Design the plate that clamps two columns of battery cells from above. One a pack, 2,000 a year.

Datum: plate underside z = 0, pack's middle x = 0, positive to the right as seen from the front, rear of the cell bay y = 0, forward positive.

- The columns press up around x = ±100, each over 168 × 199 mm, with 6 kN when the cells have swollen.
- M6 bolts pull the plate onto fixed bars at x = 0 and ±200.4, with y = 23.55, 78.55, 128.55 and 178.55. The bars are 20 mm wide.
- Two rails that keep the cells from sliding forward are screwed on with M4, at x = ±81.7 and ±117.7, z = 16, against a face at y = 207.1.
- Six press-in M4 pillars for an electronics tray need 7.1 mm holes at x = −165, −35 and 105, y = 88.5 and 178.5.

There is room for 450 mm of width, and 43 mm of height at the rear. The squeeze must stay even.

The plate has to be stiff, or the cells' middles get less pressure than their edges. A flat 5 mm plate over the 200 mm between bolt rows could bow by up to 1.4 mm. Flanges front and rear, 24 mm high, make it some 14 times stiffer as a beam. Between them the web still bows like a plate held on four sides, by up to 0.5 mm. With the beam's 0.1 mm that is 0.6 mm over the middle of a column, less than half of the flat plate's bow, but the cells' middles still get less pressure. The pad on the top cell is squeezed by only 1.6 mm when the cells have swollen, and its middle can lose over a third of that. So the plate as drawn misses the even squeeze.

A rib must be added: a 5 × 18 mm flat bar, welded upright on the web over the plate's full width at y = 103.5, clear of bolts and pillars. The web then spans 100 mm instead of 200 and bows by 0.08 mm, and the rib, with some 3,750 N on it, by 0.14 mm. That leaves some 0.2 mm in all.

It is 5 mm S235, laser cut and folded, 424.8 mm wide so that it covers the outer bars. The moment of one column is 6,000 × (200 / 4 − 168 / 8) = 174,000 N·mm. With about 1,450 mm³ at the rail screws, that is 120 MPa, half of the yield.

The front flange is also the face for the rails. It is tapped M4, and 5 mm of steel gives more than one diameter of thread. The bolt holes are 7 mm, to take up the welded bars' tolerance. The pillars press into the web between the flanges.

CAD program (CadQuery, mm):

```python
"""Pressure plate.

The origin lies on the underside, in the middle of the cell bay's depth, 103.55 mm before its rear; y points to the rear.
The y values among the constants count from the cabinet's middle, and BAY_Y is taken off them.
"""

import cadquery as cq

DEPTH = 260
SHEET = 1.5
CLEAR = {3: 3.4, 4: 4.5, 6: 6.6, 8: 9}  # clearance hole by thread
STANDOFF = {3: 4.2, 4: 7.1}  # clinch standoff: hole
BACK_Y = DEPTH / 2
CELL_L = 173.9
CELL_T = 71.7
CELL_H = 204.6
POLE_PITCH = 123
LINER = 0.5
BAY_PLAY = 1.5
PAD_FITTED = 2.1
PITCH = CELL_T + LINER + 2 * PAD_FITTED
COLUMN_X = PITCH / 2 + POLE_PITCH / 2  # the middle of a column
WALL_W = 12
WALL_X = WALL_W + CELL_L + 2 * LINER + BAY_PLAY
WALL_BAR_X = [k * (WALL_X + WALL_W) for k in (-1, 0, 1)]
PRESS_T = 5
DECK_H = 24
DECK_W = 2 * (WALL_X + 2 * WALL_W)
RIB_H = 15
BAY_BACK = BACK_Y - SHEET - RIB_H
BAY_D = CELL_H + 2 * LINER + BAY_PLAY
BAY_Y = BAY_BACK - BAY_D / 2
PRESS_BOLT_Y = [BAY_Y + y for y in (-75, -25, 25, 80)]
RAIL_SCREW_X = 18
RAIL_SCREW_Z = 16
RAIL_THREADS = [(side * COLUMN_X + i * RAIL_SCREW_X, RAIL_SCREW_Z) for side in (-1, 1) for i in (-1, 1)]
PILLARS = [(x, y) for x in (-165, -35, 105) for y in (-65, 25)]


def channel(width, height, t):
    """A folded channel along x, open at the top; the inside radius is t."""
    inside = (
        cq.Workplane("XY", origin=(0, 0, t))
        .box(DECK_W, width - 2 * t, height, centered=(True, True, False))
        .edges("|X and <Z")
        .fillet(t)
    )
    return (
        cq.Workplane("XY")
        .box(DECK_W, width, height, centered=(True, True, False))
        .edges("|X and <Z")
        .fillet(2 * t)
        .cut(inside)
    )


def make_end_plate(t):
    """A channel across both columns, with the rails' M4 threads in the flange at -y."""
    threads = (
        cq.Workplane("XZ", origin=(0, -BAY_D / 2, 0))
        .pushPoints(RAIL_THREADS)
        .circle(4 / 2)
        .extrude(-t)
    )
    return channel(BAY_D, DECK_H, t).cut(threads)


plate = (
    make_end_plate(PRESS_T)
    .copyWorkplane(cq.Workplane("XY"))
    .pushPoints([(x, y - BAY_Y) for x in WALL_BAR_X for y in PRESS_BOLT_Y])
    .circle(CLEAR[6] / 2 + 0.2)
    .cutThruAll()
    .copyWorkplane(cq.Workplane("XY"))
    .pushPoints([(x, y - BAY_Y) for x, y in PILLARS])
    .circle(STANDOFF[4] / 2)
    .cutThruAll()
)

result = plate
```
